A cabinet's removable side panel is a pan of 1.2 mm steel sheet, 942 mm long and 829 mm high, that would flex and drum when handled or leaned on. Each of the four panels gets one stiffening part across the middle of its inner face, 3,200 a year in all. The part runs lengthwise between end rims whose inner faces are 939.6 mm apart, and must stay within the 14.3 mm that the rims stand above the sheet, since the panel's rim lies against the frame; a latch begins about 325 mm above the middle, and the panel's outer face is painted and on view.

Stiffness has to come from depth, and the rim allows 14.3 mm of it. A hat section 11.7 mm high uses most of that and keeps 2.6 mm clear of the frame's plane.

I fold it from 1.2 mm DC01, the panel's own gauge, so the two spot-weld evenly. Crown and feet, 56 and 43 mm² set 10.5 mm apart, give 56 × 43 / 99 × 10.5² = 2,700 mm⁴. The flat sheet, over the panel's whole height, has only 829 × 1.2³ / 12 = 119 mm⁴; the rims along its top and bottom stiffen those edges, but leave the middle to flex.

The section is 80 mm wide over its feet. Each foot has about 15 mm of flat beside the bend, which is room for a welding electrode, and spot welds leave no bead on the visible face.

The length is 900 mm. It ends about 20 mm short of each rim, so it needs no exact fit between them. At 3,200 a year, laser and press brake make it without a die of that length.

The part in CadQuery (millimetres):

```python
"""Panel stiffener. Its feet meet the panel's sheet at z = 0, and its crown lies below them."""

import cadquery as cq

PANEL_T = 1.2
PANEL_STIFFENER_L = 900


def hat_section(t, long):
    near = [(40, 0), (22, 0), (22, -10.5), (-22, -10.5), (-22, 0), (-40, 0)]
    far = [(-40, -t), (-22 - t, -t), (-22 - t, -10.5 - t), (22 + t, -10.5 - t), (22 + t, -t), (40, -t)]

    def bends(*heights):
        """Edges along the bends at these heights, leaving out the free edges of the flanges."""
        return lambda e: abs(e.Center().y) < 30 and any(abs(e.Center().z - z) < 0.01 for z in heights)

    return (
        cq.Workplane("YZ")
        .polyline(near + far)
        .close()
        .extrude(long / 2, both=True)
        # inside radii are t
        .edges("|X")
        .filter(bends(-t, -10.5))
        .fillet(t)
        .edges("|X")
        .filter(bends(0, -10.5 - t))
        .fillet(2 * t)
    )


hat = hat_section(PANEL_T, PANEL_STIFFENER_L)

result = hat
```
